Four TO-247 transistors or rectifiers in a row shed up to 50 W together into fan air of about 50 °C, which flows along the row. Design their heat sink; there are four in each supply, 16,000 a year.

Datum: the board's top, and the face on which the devices lie with a thin insulating pad; mm.
- Devices 15.9 wide, 20 apart. Each has an M3 screw at height 18 that reaches 5.2 into the sink.
- Two M3 screws come up through the board, 20 to each side of the middle and 4.25 behind the device face. They reach 4.7 in.
- The devices' live solder pads lie just in front of that face, so the foot must keep back from it.
- Free behind the face: 30. Free above the board: 40, under parts of the board opposite.
- Free along the row: 80.

Air along the row means straight fins along the row, which is what an extrusion gives: aluminium 6063, sawn to 78 mm, then drilled and tapped.

A 7 mm spine carries the devices and gives their screws a full thread. Ten fins, 1.3 mm thick and 21 deep, stand behind it with gaps of 2.4 mm. The middle gap is 3.8 mm, so that the device screws' holes come out between two fins. The whole is 28 mm deep and 36 high.

The fins offer 10 × 2 × 21 × 78 = 33,000 mm². At an assumed 50 W/m²K, 50 W warms them by about 30 K over the air, still to be tested.

A rebate 1.5 mm deep and 2 high along the foot keeps the metal off the solder pads.

CAD program (FreeCAD, mm):

```python
"""Heat sink. The devices lie on y = 0 and the board on z = 0."""

import FreeCAD as App
import Part
from FreeCAD import Vector

SINK_L, SINK_W, SINK_H, SPINE, FIN, FIN_PITCH, FINS = 78, 28, 36, 7, 1.3, 3.7, 5
REBATE = (1.5, 2)  # keeps the sink off the devices' pads
FOOT_Y = (REBATE[0] + SPINE) / 2
SINK_FEET = (-20, 20)
SINK_TAP = 7
DEVICE_X = (-30, -10, 10, 30)
DEVICE_Z = SINK_H / 2


def sink_outline(more=0):
    """The extruded section: a spine with fins, and a wider gap for the screws."""
    lows = [i * FIN_PITCH for i in range(FINS)] + [SINK_H - FIN + i * FIN_PITCH for i in range(1 - FINS, more + 1)]
    comb = [point for low in lows for point in ((SPINE, low), (SINK_W, low), (SINK_W, low + FIN), (SPINE, low + FIN))]
    return [(0, REBATE[1]), REBATE, (REBATE[0], 0), *comb[1:-1], (0, lows[-1] + FIN)]


more = 0

feet = [Vector(x, FOOT_Y, 0) for x in SINK_FEET]

points = [Vector(-SINK_L / 2, y, z) for y, z in sink_outline(more)]
section = Part.Face(Part.makePolygon(points + points[:1]))
result = section.extrude(Vector(SINK_L, 0, 0))

for x in DEVICE_X:
    result = result.cut(Part.makeCylinder(1.5, SPINE, Vector(x, 0, DEVICE_Z), Vector(0, 1, 0)))

for foot in feet:
    result = result.cut(Part.makeCylinder(1.25, SINK_TAP + 2, foot))
    result = result.cut(Part.makeCylinder(1.5, SINK_TAP, foot))

Part.show(result)
```
